A headlamp housing lies in a press fixture on several supports. This one carries a moulded tab at the housing's left side, well above the fixture plate.

- The tab's flat underside is 280 mm above the plate. It measures 42 x 30 mm, with its centre 2 mm off this part's axis along the longer side.
- The plate is 16 mm aluminium. An M8 screw comes up through it on the axis and stands 12.5 mm above its top.
- The press's heads do not push here. The support sees part of the housing's 1 kg, and now and then a hand or a housing that pushes the top sideways with 50 N.
- The top should then move by less than 0.5 mm.
- The fixture is changed by hand, so low mass helps.
- Six a year.

This is a tall, lightly loaded post, so stiffness sets the diameter. In 25.4 mm aluminium bar a side push of 50 N moves the top by 50 × 280³ / (3 × 69,000 × 20,430) = 0.26 mm, about half of what is allowed. The same bar also stays fully under the tab, which is 30 mm wide.

I leave it a plain length of round bar, faced to 280 mm and tapped M8 at the foot, with the thread 20 mm deep so that the screw never bottoms. The top is flat and has no hole, because the tab only rests on it. Both ends are chamfered, and the post is anodised.

CAD program (build123d, mm):

```python
"""Side locator."""

import math
from build123d import *

UP = (0, 0, 1)
DOWN = (0, 0, -1)
ON = (Align.CENTER, Align.CENTER, Align.MIN)
UNDER = (Align.CENTER, Align.CENTER, Align.MAX)


def on(way, points):
    """Places at these points, on a face that looks that way."""
    return [Plane(origin=p, z_dir=way).location for p in points]


def sunk(places, depth):
    return [place * Pos(0, 0, -depth) for place in places]


PITCH = {4: 0.7, 5: 0.8, 6: 1, 8: 1.25, 10: 1.5, 12: 1.75, 16: 2}
CORE = {4: 3.3, 5: 4.2, 6: 5, 8: 6.8, 10: 8.5, 12: 10.2, 16: 14}
LEAD_IN = 0.4
REGISTER, REGISTER_PLAY = 2.5, 0.06  # for ends that are turned to fit a bored seat: its depth, and the play; this post stands on the flat plate, so they don't change its shape
LOCATOR_D = 25.4
LOCATOR_L = 280


def drilled(places, d, depth):
    with Locations(*places):
        Cylinder(d / 2, depth, align=UNDER, mode=Mode.SUBTRACT)


def pointed(places, d, depth):
    """A blind hole that ends in the drill's point."""
    drilled(places, d, depth)
    with Locations(*sunk(places, depth)):
        Cone(0, d / 2, d / 2 / math.tan(math.radians(59)), align=UNDER, mode=Mode.SUBTRACT)


def mouth(places, d, size=LEAD_IN):
    with Locations(*places):
        Cone(d / 2 - size, d / 2 + size, 2 * size, align=UNDER, mode=Mode.SUBTRACT)


def tapped(places, size, depth):
    pointed(places, CORE[size], depth + 2 * PITCH[size])
    drilled(places, size, depth)
    mouth(places, size)


def stepped(*steps, start=0):
    """Round steps (diameter, length), one on the other."""
    for d, length in steps:
        with Locations((0, 0, start)):
            Cylinder(d / 2, length, align=ON)
        start += length


def rims(part, *circles):
    """The round edges (diameter, height) about the axis."""
    return [e for e in part.edges().filter_by(GeomType.CIRCLE) for d, z in circles
            if abs(e.radius - d / 2) < 0.001 and (e.arc_center - Vector(0, 0, z)).length < 0.001]


def registered(rod, d, length, lower=0, upper=0):
    """Bright bar. An end that stands on the floor of a bored seat (lower, upper: its diameter) is turned to fit it."""
    low, high = (seat - REGISTER_PLAY if seat else d for seat in (lower, upper))
    end = REGISTER + 0.5
    stepped((low, end), (d, length - 2 * end), (high, end))
    chamfer(rims(rod, (low, 0)), 0.5 if lower else 0.8)
    chamfer(rims(rod, (high, length)), 0.5 if upper else 0.8)


def top(z):
    return on(UP, [(0, 0, z)])


def bottom(z=0):
    return on(DOWN, [(0, 0, z)])


d = LOCATOR_D
length = LOCATOR_L
lower = 8
upper = 0
seats = ()

with BuildPart() as rod:
    registered(rod, d, length, *seats)
    if lower:
        tapped(bottom(), lower, 2.5 * lower)
    if upper:
        tapped(top(length), upper, 2.5 * upper)

result = rod.part
```
